- Hinge pin of a pair of pocket pliers. Two crossed jaws turn 33° on it.
- Datum: the hinge axis at the plane where the jaws meet. Each jaw is 3.8 mm thick there and has a 7.0 mm hole, with a 90° countersink 9.4 mm across at its outer face.
- Nothing may stand above the outer faces, because the head folds into a slot with 0.1 mm of room on each side.
- Worst load: a 300 N squeeze 85 mm from the axis, on a wire 10.4 mm from it. That puts 2,450 + 300 = 2,750 N across the pin at the datum plane.
- The jaws must turn freely without shake, and never come apart in use. Rain, salt and dirt; a drop of oil now and then.
- 200,000 a year.

The pin must clamp two countersunk jaws flush and still let them turn, so I use a solid rivet. A screw would need locking, and its socket would weaken a head this shallow.

The shank is 6.9 mm, 0.1 under the holes. It is sheared in one plane: 2,750 N / 37 mm² = 74 MPa, which soft stainless carries. That allows 304, which resists salt and is ductile enough to form cold.

Both ends have the same shape: a 90° cone that opens from 6.9 to 8.6 mm, then a short rim up to the jaw's face. The set rivet is 7.6 mm long, so it ends flush. At the jaw's face the rim lies 0.4 mm inside the countersink, and its corner is rounded by 0.2 mm.

One head is cold formed on the wire. The other is spun down at assembly, until the jaws run free without shake. Setting the play there takes up the tolerances of both jaws.

The part in FreeCAD (millimetres):

```python
"""Jaw rivet."""

import FreeCAD as App
import Part
from FreeCAD import Vector


def both_halves(half):
    return half + [(x, -y) for x, y in reversed(half)]


HEAD_T = 7.6
RIVET_HEAD, RIVET_SINK = 8.6, 9.4
RIVET_D = 6.9
RIVET_END = [(RIVET_D / 2, (HEAD_T - RIVET_SINK + RIVET_D) / 2 + 0.02), (RIVET_HEAD / 2, (HEAD_T - RIVET_SINK + RIVET_HEAD) / 2 + 0.02),
             (RIVET_HEAD / 2, HEAD_T / 2), (0, HEAD_T / 2)]

profile = both_halves(RIVET_END)

points = [Vector(x, 0, z) for x, z in profile]
face = Part.Face(Part.makePolygon(points + points[:1]))
rivet = face.revolve(Vector(0, 0, 0), Vector(0, 0, 1), 360)

rims = [e for e in rivet.Edges
        if isinstance(e.Curve, Part.Circle) and abs(abs(e.Curve.Center.z) - HEAD_T / 2) < 1e-6]
result = rivet.makeFillet(0.2, rims)

Part.show(result)
```
